A metal cage for four optical modules passes through a window in a server card's bracket, and the gap above its roof must be closed electrically against signals of 7 GHz. The roof is flat and 57.25 wide. Taking the roof's front edge and outer face as datum, the bracket plate lies from y = 2.6 to 3.46 and its rim stands 0.45 above the roof, give or take 0.22. The bracket is slid on from the front, once, and may come off for repair. Folded tabs stand on the roof from y = 6.7. The cage can't be plated after assembly. One strip is needed for each of 30,000 cards a year.

Many light contacts follow an uneven rim better than a few stiff ones. The strip has twenty fingers at 2.86 pitch with 0.3 slits, in phosphor bronze 0.05 thick, stamped from nickel-plated spring strip.

A band 1.3 deep joins the fingers at the front. Its first 0.5 lies flat and is welded to the roof. From there each finger ramps up to a crest at y = 3.2, under the plate, so the bracket rides on without catching. It then falls towards a free tip at 6.5, short of the tabs. The tip's corners are chamfered.

The shape given is the fitted one, 0.45 high. Free fingers are formed 8° steeper, so the rim squeezes them 2.7 x tan 8° = 0.38. Strain is 3 x 0.05 x 0.38 / (2 x 2.7²) = 0.39%, under the strip's 0.5%. At the tight end of the gap they may take a slight set.

The model, in FreeCAD:

```python
"""Long finger strip."""

import math

import FreeCAD as App
import Part
from FreeCAD import Vector

PORTS = 4
PORT_W = 14
CAGE_T = 0.25
PORT_PITCH = PORT_W + CAGE_T
CAGE_W = PORTS * PORT_PITCH + CAGE_T
SLIT = 0.3
SPRING_T = 0.05
SPRING_R = 0.5
SPRING_PITCH = CAGE_W / 20
LAND_W, BAND_W, CREST_Y, SPRING_L, SPRING_GAP, SPRING_TIP, TIP_CHAMFER = 0.5, 1.3, 3.2, 6.5, 0.45, 0.25, 0.5


def bent(points, t, r):
    """The section of a strip t thick whose middle runs through the points, with inside radius r."""
    points = [Vector(0, y, z) for y, z in points]
    runs = [(q - p).normalize() for p, q in zip(points, points[1:])]
    normals = [Vector(0, -d.z, d.y) for d in runs]
    radius = r + t / 2

    def bends(offset):
        """Start, middle and end of each bend's arc, offset to the left of the middle line."""
        arcs = []
        for i, p in enumerate(points[1:-1]):
            a, b = runs[i], runs[i + 1]
            inward = (b - a).normalize()
            setback = radius * (b - a).Length / (a + b).Length
            centre = p + inward * (2 * radius / (a + b).Length)
            turn = math.copysign(1, a.cross(b).x)
            arcs.append((
                p - a * setback + normals[i] * offset,
                centre - inward * (radius - turn * offset),
                p + b * setback + normals[i + 1] * offset,
            ))
        return arcs

    start, end = normals[0] * (t / 2), normals[-1] * (t / 2)
    first, last = points[0] - start, points[-1] - end
    edges = []
    here = first
    for p0, p1, p2 in bends(-t / 2):
        edges += [Part.LineSegment(here, p0).toShape(), Part.Arc(p0, p1, p2).toShape()]
        here = p2
    edges.append(Part.LineSegment(here, last).toShape())
    here = points[-1] + end
    edges.append(Part.LineSegment(last, here).toShape())
    for p0, p1, p2 in reversed(bends(t / 2)):
        edges += [Part.LineSegment(here, p2).toShape(), Part.Arc(p2, p1, p0).toShape()]
        here = p0
    last = points[0] + start
    edges.append(Part.LineSegment(here, last).toShape())
    edges.append(Part.LineSegment(last, first).toShape())
    return Part.Face(Part.Wire(edges))


count = 20
pitch = SPRING_PITCH

t = SPRING_T
strip = bent(
    [(0, t / 2), (LAND_W, t / 2), (CREST_Y, SPRING_GAP - t / 2), (SPRING_L + t, SPRING_TIP)], t, SPRING_R
).extrude(Vector(count * pitch, 0, 0))
strip.translate(Vector(-count * pitch / 2, 0, 0))

band_l = count * pitch - SLIT
band = Part.makeBox(band_l, BAND_W, SPRING_GAP, Vector(-band_l / 2, 0, 0))

x = (pitch - SLIT) / 2
outline = Part.makePolygon([
    Vector(-x, 0, 0),
    Vector(x, 0, 0),
    Vector(x, SPRING_L - TIP_CHAMFER, 0),
    Vector(x - TIP_CHAMFER, SPRING_L, 0),
    Vector(-x + TIP_CHAMFER, SPRING_L, 0),
    Vector(-x, SPRING_L - TIP_CHAMFER, 0),
    Vector(-x, 0, 0),
])
finger = Part.Face(outline).extrude(Vector(0, 0, SPRING_GAP))
fingers = [finger.translated(Vector((i - (count - 1) / 2) * pitch, 0, 0)) for i in range(count)]
plan = band.multiFuse(fingers).removeSplitter()

result = strip.common(plan).removeSplitter()
Part.show(result)
```
